A cast cover closes the elbow of an indoor robot arm, and the joint between them has to keep dust out and meet IP40. Both flat faces have the same oval rim, a superellipse of exponent 2.3 that is 204 mm long and 128 mm wide; the elbow's opening inside it is 178 x 102 mm. Eight M3 screws pass through the joint, evenly spaced along an oval of 191 x 115 mm, the first on the long axis. The cover is taken off for service, so the seal must survive being opened and closed. Gear grease may reach it. The yearly need is 200.

The seal only has to stop dust between two milled faces, so a flat ring is enough and neither casting needs a groove. Nitrile stands the grease and springs back after the cover has been off.

I cut it by laser from 1 mm sheet, which needs no tool at 200 a year. The screws must be drawn up only lightly, so that the gasket stays at least 0.95 mm thick, which is enough against dust between milled faces. Solid rubber keeps its volume: at 0.95 mm the band spreads by 0.3 mm at each edge, but at 0.8 mm, the gap that the arm is drawn with, it would spread by 1.6 mm and stand 1.1 mm out of the rim. That gap must become 0.95 mm.

The outline is 0.5 mm inside the rim all round, 203 x 127 mm, so that squeezed rubber doesn't show at the edge. The inside follows the opening at 178 x 102 mm. That leaves a band 12.5 mm wide at the axes. The eight holes are 3.4 mm, with more than 4 mm of rubber on either side of them there, and the screws through them keep the gasket in place.

CAD program (build123d, mm):

```python
"""Elbow gasket."""

import math
from collections import namedtuple
from build123d import *

Egg = namedtuple("Egg", "top bottom half widest full_top full_bottom", defaults=(0, 2, 2))
CLEARANCE = {3: 3.4, 4: 4.5, 5: 5.5, 10: 11}
GASKET = 1
RIM_WIDTH = 13
ELBOW_RIM = Egg(102, -102, 64, 0, 2.3, 2.3)
ELBOW_SCREWS = 8


def inset(shape, by):
    return shape._replace(top=shape.top - by, bottom=shape.bottom + by, half=shape.half - by)


def egg(plane, shape, count=24, draft=0):
    """The face of an oval in a plane; with draft its ends fall away to both sides of its axis."""
    points = []
    for k in range(count):
        s, c = math.sin(math.tau * k / count), math.cos(math.tau * k / count)
        reach, full = (shape.top - shape.widest, shape.full_top) if c > 0 else (shape.widest - shape.bottom, shape.full_bottom)
        r = (abs(s) ** full + abs(c) ** full) ** (-1 / full)
        reach -= abs(shape.half * r * s) * math.tan(math.radians(draft))
        points.append(plane.from_local_coords((-shape.half * r * s, shape.widest + reach * r * c)))
    return Face(Wire([Edge.make_spline(points, periodic=True, parameters=list(range(count + 1)))]))


def rim_spots(rim, count):
    """Evenly spaced screws along the middle of a rim."""
    line = egg(Plane.XY, inset(rim, RIM_WIDTH / 2)).outer_wire()
    return [(round(p.X, 2), round(p.Y, 2)) for p in (line.position_at(k / count) for k in range(count))]


rim = ELBOW_RIM
count = ELBOW_SCREWS

with BuildPart() as gasket:
    with BuildSketch():
        add(egg(Plane.XY, inset(rim, 0.5)))
        add(egg(Plane.XY, inset(rim, RIM_WIDTH)), mode=Mode.SUBTRACT)
        with Locations(*rim_spots(rim, count)):
            Circle(CLEARANCE[3] / 2, mode=Mode.SUBTRACT)
    extrude(amount=GASKET)

result = gasket.part
```
